- Job: hold the live heating coils of a strip heater in place inside its earthed metal tube, and pass their heat outward.
- Four blocks end to end fill 180 mm, so 40,000 are needed a year.
- Coils: four parallel legs, 3.0 mm across, at 9 mm pitch about the tube's centreline. They slide in lengthwise after the blocks are lined up.
- Tube bore: 36.4 × 6.9 mm when the blocks go in, then pressed to 36.5 × 6.6 mm with 0.8 mm corner radii.
- Oxide powder is vibrated in around the blocks and packed by that pressing. It needs room above and below.
- At least 1 mm of solid insulation between coil and tube; the test is 1,250 V AC.
- The wire reaches about 600 °C.

Every demand here runs along the tube, so one constant section serves. Steatite is extruded with its four passages, cut to 45 mm and fired. It insulates at the wire's 600 °C.

The section is 35.8 × 5.7 mm. In the open bore that leaves 0.6 mm above and below for powder to flow in, and 0.45 mm after pressing. Across the width there is 0.6 mm in all, which takes a 1% scatter in firing (0.36 mm).

The passages are 3.4 mm, so a 3 mm coil slides through four blocks that do not line up perfectly. The ceramic over each passage is (5.7 − 3.4) / 2 = 1.15 mm, above the 1 mm asked, before the powder is counted. The outer passages have 2.7 mm beside them. Corner radii of 0.8 mm follow the bore.

The model, in CadQuery:

```python
"""Core block."""

import cadquery as cq

CORE_W, CORE_H, CORE_R = 35.8, 5.7, 0.8
PASS_PITCH, PASS_D = 9, 3.4
BLOCK_L = 45

block = (
    cq.Workplane("XZ")
    .rect(CORE_W, CORE_H)
    .extrude(-BLOCK_L)
    .edges("|Y")
    .fillet(CORE_R)
)

passages = (
    cq.Workplane("XZ")
    .rarray(PASS_PITCH, 1, 4, 1)
    .circle(PASS_D / 2)
    .extrude(-BLOCK_L)
)

result = block.cut(passages)
```
